- A robot's column must turn a little more than a full circle and still meet a hard stop. So the stop block is loose: it trails round the axis by ±12.8° between two fixed buffers. This part guides the block.
- Datum: the column's vertical axis.
- It turns on a fixed hub, on a shoulder of 404 mm. The slot between this shoulder and the turning case above is 12.6 mm high. The hub's diameter is 380 mm in the slot's upper 4 mm and 374 below.
- The steel block has a foot 40 mm wide, from 290 to 395 mm radius, and stands on this part.
- In a full stop the column pushes the block at 304 mm radius, and a buffer returns 200 kN at 361 mm.
- 200 a year; painted surroundings, dry.

The two forces don't meet at one radius. For balance about the axis the column pushes with 200 × 361 / 304 = 237 kN, and the remaining 37 kN land on the hub. So this is a loaded part.

I cut it from 15 mm S355 plate: a ring with a tongue, in one piece, milled flat on both faces to 12 mm, +0/−0.1. In the 12.6 mm slot that leaves 0.3 above and below. Plain 12 mm plate would save the milling, but rolled plate of this size may be 0.9 mm over, so the ring could be 0.3 mm too thick for the slot and jam. The bore is 380.6, so it also has 0.3 all round and turns freely when painted.

The ring is 404 mm outside, flush with its shoulder. The tongue starts almost as wide as the ring and tapers to 52 mm, which leaves 6 mm beside the block for a weld.

The tongue is loaded most where the block begins, at 290 mm. There it is 153 mm wide: 37 kN × 290 mm on 46,800 mm³ is about 230 MPa, against 355. The narrow hoop is still to be tested.

The part in CadQuery (millimetres):

```python
"""Trailing ring."""

import cadquery as cq

A1_GEAR_CARRIER = 380
STOP_R = 290
STOP_BLOCK = (105, 40, 80)
STOP_RING_T = 12  # milled on both faces from 15 mm plate, +0/-0.1
STOP_PLAY = 0.3


def mirrored(side):
    """A row of points at +y, and back at -y."""
    return side + [(x, -y) for x, y in side[::-1]]


tongue = (
    cq.Workplane("XY")
    .polyline(mirrored([(-85, 180), (-STOP_R - 15, 69), (-STOP_R - 42, 45), (-STOP_R - STOP_BLOCK[0], 26)]))
    .close()
    .extrude(STOP_RING_T)
    .edges("|Z")
    .fillet(4)
)

trailing = (
    cq.Workplane("XY")
    .circle((A1_GEAR_CARRIER + 24) / 2)
    .extrude(STOP_RING_T)
    .union(tongue)
    .faces(">Z")
    .workplane(origin=(0, 0, 0))
    .hole(A1_GEAR_CARRIER + 2 * STOP_PLAY)
)

result = trailing
```
